A slew drive turns the frame that holds a 1,000 kg pane of glass. The frame's screws don't match the drive's, so we need an adapter between them. All positions are about the axis of rotation.

- Drive side: a turning ring, 325 mm outside, with 16 M16 threads on a 270 mm circle, the first at 11.25°.
- Frame side: a flat plate of 290 × 240 mm that must lie flush on the adapter. It is held by eight M16 screws of class 10.9 on a 160 mm circle, the first at 22.5°, put in from the frame's side, and located by two 12 mm dowels at ±55 mm.
- A rotary union's spindle, 44 mm in diameter, passes through the middle and turns with the frame.

The frame brings 11.4 kN of weight and 3.0 kNm of bending. The drive's peak torque is 6.6 kNm. Rain reaches it. 40 a year.

Both neighbours are flat, so a flat disc does. The frame plate covers some of the drive's screws, so their heads must not stand proud: the 16 holes on the 270 mm circle are countersunk for M16.

The disc is 20 mm thick S355. That leaves 13.5 mm under each countersink, and gives the frame's eight M16 threads 1.25 diameters. Bending adds at most 4 × 3.0 kNm / (8 × 0.16 m) = 9.4 kN to one frame screw. Torque passes by friction: eight screws tightened to 100 kN, at 0.15 and a radius of 80 mm, hold 9.6 kNm against the 6.6 kNm peak. The two reamed dowel holes only locate the frame.

The outside is 325 mm, like the ring, which leaves 12 mm of rim beyond the countersinks. A 46 mm hole clears the spindle by 1 mm all round. The blank is laser-cut, then drilled, countersunk, tapped and reamed. Against the rain it is then painted, but not where it meets the ring and the frame plate, nor in the countersinks, threads and dowel holes: paint there would creep and cost the screws their preload.

CAD program (OpenSCAD, mm):

```openscad
// Hub disc.

$fn = 96;
eps = 0.01;

HEAVY = 20;
LEAD_IN = 0.5;
CLEAR = 17.5;  // clearance hole of an M16 screw
SUNK_HEAD = 30;  // DIN 7991 M16
DOWEL = 12;
SLEW_OUTER_PCD = 270;
SPINDLE = 44;
HUB_D = 325;
HUB_PCD = 160;
HUB_BOLTS = 8;
HUB_DOWELS = [-55, 55];
FRAME_BOLT = 16;

module hole(d) {
    translate([0, 0, -eps])
        cylinder(h = HEAVY + 2 * eps, d = d);
}

// A hole with both of its mouths chamfered.
module reamed(d) {
    r = d / 2;
    mouth = r + LEAD_IN + eps;
    rotate_extrude()
        polygon([
            [0, -eps], [mouth, -eps], [r, LEAD_IN],
            [r, HEAVY - LEAD_IN], [mouth, HEAVY + eps], [0, HEAVY + eps]
        ]);
}

// A through hole with a 90 degree countersink in the top face.
module sunk_hole(d, head, recess = 0.25) {
    r = d / 2;
    sink = head / 2 + recess;
    rotate_extrude()
        polygon([
            [0, -eps], [r, -eps], [r, HEAVY - (sink - r)],
            [sink + eps, HEAVY + eps], [0, HEAVY + eps]
        ]);
}

module circle_of(pcd, count, first = 0) {
    for (k = [0 : count - 1])
        rotate([0, 0, first + 360 * k / count])
            translate([pcd / 2, 0, 0])
                children();
}

module hub_disc() {
    difference() {
        cylinder(h = HEAVY, d = HUB_D, $fn = 360);
        circle_of(SLEW_OUTER_PCD, 16, 11.25) sunk_hole(CLEAR, SUNK_HEAD);
        circle_of(HUB_PCD, HUB_BOLTS, 22.5) hole(FRAME_BOLT);
        for (x = HUB_DOWELS)
            translate([x, 0, 0]) reamed(DOWEL);
        hole(SPINDLE + 2, $fn = 192);
    }
}

hub_disc();
```
